- Carries a spray drone's battery between its legs, has the tank hung below it, and ties the two pairs of legs together.
- Datum: the tray's top face at the drone's centre; x aft.
- Battery: 224 × 163 × 90 mm, 4.2 kg, its middle at x −10, on 2 mm mats. It is changed many times a day, from the front, and held by two 20 mm straps.
- Legs: clamp rings offer flat faces leaning 30 degrees from vertical, with M4 bolts at x ±59, y ±157, 13 mm down.
- Tank, full, with its cradle and pump: about 12 kg on M4 bolts at (±72, ±138).
- A flow sensor stands behind the battery on two M4 studs at y 17 and −27, 28 mm up.
- The body's underside is 106 mm above.
- Landings at three times the weight; splashes from filling. 400 a year.

One sheet can do all of this, so I laser and bend it from 2 mm 5052, which takes tight bends and resists the spray.

Two flanges, 26 mm long and 162 mm wide, lean with the legs and bolt flat on their rings. The tank's bolts lie only 19 mm inboard of those bolts, so the 12 kg go almost straight into the legs and the middle of the sheet bears little but the battery.

The battery's bay is formed by upstands with 1 mm of play: four side guides 14 mm high, a front lip and a back wall. The lip is only 10 mm high. With the mats under it the pack has to rise little more than 8 mm to slide out, and the body leaves room for that. The back wall is 36 mm high; it stops the pack, shields its lowest 34 mm from splashes and carries the flow sensor. The 56 mm of the pack above the wall stay open to splashes, and a hard case need not be a sealed one. So the wall as drawn is too low: it must rise to 92 mm, level with the pack's top, which still leaves 14 mm under the body.

Four slots take the straps. Sixteen slanted slots lighten the floor.

CAD program (FreeCAD, mm):

```python
"""Battery tray."""

import FreeCAD as App
import Part
from FreeCAD import Vector
from math import cos, radians, sin, tan

CLEAR = {3: 3.4, 4: 4.5, 5: 5.5}
LEG_X = 43
SPLAY = 30
LEG_COLLAR_D = 26
LUG_BOLT = 16
SKID_Y = 340
SKID_Z = 14
SHEET_T, BEND_R = 2, 2.5
TRAY_Z = 318
TAB_L, TAB_BOLT, TAB_BOLT_X = 26, 15, LEG_X + LUG_BOLT  # one flange a side, across both legs
TRAY_CORNER = SKID_Y - (TRAY_Z - SKID_Z) * tan(radians(SPLAY)) - LEG_COLLAR_D / 2 / cos(radians(SPLAY))
BATTERY, BATTERY_X, BAY_PLAY = (224, 163, 90), -10, 1
BACK_H, LIP_H, GUIDE_H = 36, 10, 14  # the pack is lifted in over the front lip; the back wall stops it and shields its foot from splashes
BACK_W, GUIDE_W, GUIDE_AT = 158, 14, 102
STRAPS_X = (BATTERY_X - 52, BATTERY_X + 52)
STRAP_W = 20
CRADLE_HALF = 81
CRADLE_BOLT = (72, 138)
METER_Y = -5
METER_Z = 15
METER_STUDS = [(22, 13), (-22, 13)]


def grid(dx, dy, x=0, y=0):
    return [(x + a * dx / 2, y + b * dy / 2) for a in (1, -1) for b in (1, -1)]


def rod(d, start, way, length):
    return Part.makeCylinder(d / 2, length, start, way)


def rounded_face(points, radii):
    """A polygon with each corner rounded to its own radius, 0 for a sharp one."""
    edges, bends = [], []
    for i, (p, r) in enumerate(zip(points, radii)):
        if r == 0:
            bends.append((p, None, p))
            continue
        a = (points[i - 1] - p).normalize()
        b = (points[(i + 1) % len(points)] - p).normalize()
        half = a.getAngle(b) / 2
        middle = p + (a + b).normalize() * (r / sin(half) - r)
        bends.append((p + a * (r / tan(half)), middle, p + b * (r / tan(half))))
    for i, (start, middle, end) in enumerate(bends):
        edges.append(Part.LineSegment(bends[i - 1][2], start).toShape())
        if middle is not None:
            edges.append(Part.Arc(start, middle, end).toShape())
    return Part.Face(Part.Wire(edges))


def bent_section(line, t, r):
    """The section of a sheet whose middle follows line, with bends of inside radius r."""
    line = [Vector(0, y, z) for y, z in line]
    ways = [(b - a).normalize() for a, b in zip(line, line[1:])]
    left, right, left_r, right_r = [], [], [], []
    for p, u, v in zip(line, [ways[0]] + ways, ways + [ways[-1]]):
        mitre = Vector(0, -(u + v).z, (u + v).y) * (t / 2 / (1 + u.dot(v)))
        left.append(p + mitre)
        right.append(p - mitre)
        inside = u.cross(v).x > 0
        left_r.append(r if inside else r + t)
        right_r.append(r + t if inside else r)
    for radii in (left_r, right_r):
        radii[0] = radii[-1] = 0
    return rounded_face(right + left[::-1], right_r + left_r[::-1])


def bent_sheet(line, width):
    """The bent sheet along line, its width centred on x = 0."""
    section = bent_section(line, SHEET_T, BEND_R)
    return section.translated(Vector(-width / 2, 0, 0)).extrude(Vector(width, 0, 0))


def slot(x, y, length, d, angle=0):
    """A cutter through the floor for a slot of width d, length between its end centres."""
    a, r, z = length / 2, d / 2, -2 * SHEET_T
    wire = Part.Wire([
        Part.LineSegment(Vector(-a, -r, z), Vector(a, -r, z)).toShape(),
        Part.Arc(Vector(a, -r, z), Vector(a + r, 0, z), Vector(a, r, z)).toShape(),
        Part.LineSegment(Vector(a, r, z), Vector(-a, r, z)).toShape(),
        Part.Arc(Vector(-a, r, z), Vector(-a - r, 0, z), Vector(-a, -r, z)).toShape(),
    ])
    cutter = Part.Face(wire).extrude(Vector(0, 0, 3 * SHEET_T))
    cutter.Placement = App.Placement(Vector(x, y, 0), App.Rotation(Vector(0, 0, 1), angle))
    return cutter


TRAY_KNEE = (TRAY_CORNER - SHEET_T / 2 * tan(radians(45 - SPLAY / 2)), -SHEET_T / 2)
TRAY_TIP = (TRAY_KNEE[0] + TAB_L * sin(radians(SPLAY)), TRAY_KNEE[1] - TAB_L * cos(radians(SPLAY)))
TRAY_LINE = [(-TRAY_TIP[0], TRAY_TIP[1]), (-TRAY_KNEE[0], TRAY_KNEE[1]), TRAY_KNEE, TRAY_TIP]
TAB_HOLE = (TRAY_CORNER + TAB_BOLT * sin(radians(SPLAY)), -TAB_BOLT * cos(radians(SPLAY)))
CRADLE_HOLES = grid(2 * CRADLE_BOLT[0], 2 * CRADLE_BOLT[1])
BAY_X, BAY_Y = (size / 2 + BAY_PLAY - BEND_R for size in BATTERY[:2])  # half the flat floor under the pack
UPSTANDS = [  # the middle of its root, the way it leaves the floor, width, height
    *[(place, 90 if place[1] > 0 else 270, GUIDE_W, GUIDE_H) for place in grid(2 * GUIDE_AT, 2 * BAY_Y, BATTERY_X)],
    ((BATTERY_X - BAY_X, 0), 180, BACK_W, LIP_H), ((BATTERY_X + BAY_X, 0), 0, BACK_W, BACK_H)]
BACK_X = BATTERY_X + BAY_X + BEND_R + SHEET_T
METER_HOLES = [(METER_Y + y, METER_Z + z) for y, z in METER_STUDS]


def upstand_line(height):
    out = BEND_R + SHEET_T / 2
    return [(-1, -SHEET_T / 2), (out, -SHEET_T / 2), (out, height)]


tray = bent_sheet(TRAY_LINE, 2 * CRADLE_HALF)
added = [Part.makeBox(2 * BAY_X, 2 * BAY_Y, SHEET_T, Vector(BATTERY_X - BAY_X, -BAY_Y, -SHEET_T))]
for root, heading, width, height in UPSTANDS:
    upstand = bent_sheet(upstand_line(height), width)
    upstand.Placement = App.Placement(Vector(*root, 0), App.Rotation(Vector(0, 0, 1), heading - 90))
    added.append(upstand)
tray = tray.multiFuse(added).removeSplitter()

cutters = []
for way in (1, -1):
    cutters += [slot(BATTERY_X + (i - 3.5) * 22, way * 34, 62 - 13, 13, way * 65) for i in range(8)]
    cutters += [slot(x, way * (BATTERY[1] / 2 + 1), STRAP_W, 4) for x in STRAPS_X]
cutters += [rod(CLEAR[4], Vector(x, y, -2 * SHEET_T), Vector(0, 0, 1), 3 * SHEET_T) for x, y in CRADLE_HOLES]
cutters += [rod(4, Vector(BACK_X, *p), Vector(-1, 0, 0), SHEET_T) for p in METER_HOLES]
for x in (TAB_BOLT_X, -TAB_BOLT_X):
    for way in (1, -1):
        normal = Vector(0, way * cos(radians(SPLAY)), sin(radians(SPLAY)))
        start = Vector(x, way * TAB_HOLE[0], TAB_HOLE[1]) - normal * (2 * SHEET_T)
        cutters.append(rod(CLEAR[4], start, normal, 4 * SHEET_T))

result = tray.cut(cutters)
Part.show(result)
```
